This is the outer side wall of a tracked field robot's drive unit. It ties the deck and floor to the track's rail, outdoors in rain and mud. Datum: mid-length, at ground level; x rearward, z up, in mm.
- Deck: 11 profiles from x −392.25 at 80.5 pitch, each with M5 threads at ±10 and ±30, z 510.
- Floor: the first seven of these x positions, threads at −10 and +30, z 290.
- Front wall: threads at x −442.75, z 290 to 350 and 450 to 510, every 20. Bulkhead: x 120, z 310 to 350 and 430 to 490.
- Switch panel: between the front wall's two profiles, 20 behind their front. Beside it the plate's front edge is notched 12 deep, z 360 to 440.
- Push-on rubber trim round both lower corners, up to z 279 in front and 499 behind. It stands 2 outside the edge, and ends flush with the front wall at x −452.75 and with the deck at x 452.75.
- Rail: M10 threads at x ±123 and ±245, z 150; up to 3 kN at one of them.
- Fuses to be reached at (31, 396), through at least 75 × 70.
- Cover 480 × 110, centred at (−153, 396), held by six M3 screws at x 0 and ±230, z ±46 from its centre. A foam plug on its back, 83.6 × 79.6 and 3 thick, seals the fuse window.
- Battery gauge, face 39.4 × 135.4, at (331, 394); screws 80 above and below. A clip for its lead takes an M5 screw at (289, 459).
- A finger must lift a brake lever ending at (170, 432).
- 50 a year.

One flat sheet can do all of this, so I cut it by laser from 3 mm 5052 aluminium, which stands the weather and weighs a third of steel. The rail's 3 kN at one M10 bolt presses on its hole with 3,000 / (10 × 3.04) = 99 MPa, well below the sheet's yield strength, so nothing thicker is needed.

The plate is 905.5 long and 388 high. Its lower edge drops to z 132 only between x −305 and 335, which leaves 18 mm under the rail bolts' centres, and rises toward both ends. All profile holes are 5.5 mm, for some play over the long row.

The fuse window is 82 × 78 with 8 mm corners. The cover's six holes are tapped M3 in the sheet, about six turns, so no loose nuts are needed behind it. The gauge sits in a 40 × 136 slot.

Hexagons 42 mm across flats leave 14 mm webs. The top one lies over the brake lever's end. All 17 take off 17 × 1,528 × 3.04 mm³, about 0.2 kg. After tapping, the edges are broken, the six M3 threads are plugged to keep the powder out, and the plate is powder coated.

CAD program (build123d, mm):

```python
"""Outer plate, drawn flat: x and y are the brief's x and z, and the thickness lies along z."""

from build123d import *

CLEAR = {3: 3.4, 4: 4.5, 5: 5.5, 6: 6.6, 8: 9, 10: 11}
CELL, CELLS = 20, 4  # 20-series, slot 6
CORES_20 = [(k - 1.5) * CELL for k in range(CELLS)]
DECK_Z = 520
SKIRT_Z = 132
FLOOR_Z = 300
PLATE = 3.04
PLANK, PLANKS = CELL * CELLS, 11
PLANK_GAP = 0.5  # takes the extrusion's tolerance, and drains the floor
PLANK_PITCH = PLANK + PLANK_GAP
HALF_LENGTH = (CELL + PLANKS * PLANK_PITCH) / 2
WALL_X, BULKHEAD_X, ROOF_Z = -HALF_LENGTH + CELL, 120, DECK_Z - CELL
DECK_XS = [WALL_X + PLANK_GAP + PLANK / 2 + k * PLANK_PITCH for k in range(PLANKS)]
FLOOR_XS = DECK_XS[:7]
WALL_ZS, BULKHEAD_ZS = (320, 480), (340, 460)
PANEL_Z, NOTCH_DEEP = 400, 12
PLATE_SCREWS = (
    [(WALL_X - CELL / 2, z + c) for z in WALL_ZS for c in CORES_20]
    + [(x + c, DECK_Z - CELL / 2) for x in DECK_XS for c in CORES_20]
    + [(x + c, FLOOR_Z - CELL / 2) for x in FLOOR_XS for c in CORES_20[1::2]]
    + [(BULKHEAD_X, z + c) for z in BULKHEAD_ZS for c in CORES_20 if z + c != 370]
)
CORNER_Z = 222
STEP_Z = 175
TRIM_BACK = 2
HEX_FLATS, HEX_PITCH, HEX_RISE, HEX_START = 42, 56, 48.5, (-388, 248)
HEX_ROWS = {-1: (3.5, 5.5, 7.5, 8.5), 0: (0, 1, 2, 5, 6, 7, 9, 10), 1: (10.5,), 2: (11,), 3: (9.5, 10.5), 4: (10,)}
NAME_AT = (-153, 396)
NAME_SCREWS = [(x, z) for x in (-230, 0, 230) for z in (-46, 46)]
HATCH_AT = (31, NAME_AT[1])
HATCH_SIZE = (82, 78, 8)
GAUGE_AT = (331, 394)
GAUGE_SIZE = (40, 136)
GAUGE_SCREWS = (-80, 80)
CLIP_AT = (289, 459)
RAIL_BOLTS = (-245, -123, 123, 245)
RAIL_BOLT_Z = 150


def outline(points, plane=Plane.XY):
    with BuildSketch(plane) as sketch:
        with BuildLine():
            Polyline(*points, close=True)
        make_face()
    return sketch.sketch


def holes(points, d):
    """Round holes in the sketch that is being drawn."""
    with Locations(*points):
        Circle(d / 2, mode=Mode.SUBTRACT)


def shifted(points, by):
    return [(x + by[0], y + by[1]) for x, y in points]


def side_plate_top():
    """The top edge, and the notch in the front edge beside the switch panel."""
    notch, low, high = NOTCH_DEEP - HALF_LENGTH, PANEL_Z - PLANK / 2, PANEL_Z + PLANK / 2
    return [(HALF_LENGTH, DECK_Z), (-HALF_LENGTH, DECK_Z), (-HALF_LENGTH, high), (notch, high - 3), (notch, low + 3), (-HALF_LENGTH, low)]


edge, chin = HALF_LENGTH - TRIM_BACK, FLOOR_Z - CELL
step = edge - (CORNER_Z - STEP_Z)
blank = outline([*side_plate_top(), (-HALF_LENGTH, chin), (-edge, chin), (-edge, CORNER_Z), (-step, STEP_Z), (-348, STEP_Z), (-305, SKIRT_Z),
                 (335, SKIRT_Z), (378, STEP_Z), (step, STEP_Z), (edge, CORNER_Z), (edge, ROOF_Z), (HALF_LENGTH, ROOF_Z)])
with BuildPart() as part:
    with BuildSketch():
        add(blank)
        with Locations(*((HEX_START[0] + k * HEX_PITCH, HEX_START[1] + row * HEX_RISE) for row, ks in HEX_ROWS.items() for k in ks)):
            RegularPolygon(HEX_FLATS / 2, 6, major_radius=False, rotation=30, mode=Mode.SUBTRACT)
        with Locations(GAUGE_AT):
            RectangleRounded(*GAUGE_SIZE, 8, mode=Mode.SUBTRACT)
        with Locations(HATCH_AT):
            RectangleRounded(*HATCH_SIZE, mode=Mode.SUBTRACT)
        holes([*PLATE_SCREWS, CLIP_AT], CLEAR[5])
        holes([(x, RAIL_BOLT_Z) for x in RAIL_BOLTS], CLEAR[10])
        holes([(GAUGE_AT[0], GAUGE_AT[1] + z) for z in GAUGE_SCREWS], CLEAR[3])
        holes(shifted(NAME_SCREWS, NAME_AT), 3)
    extrude(amount=PLATE)

result = part.part
```
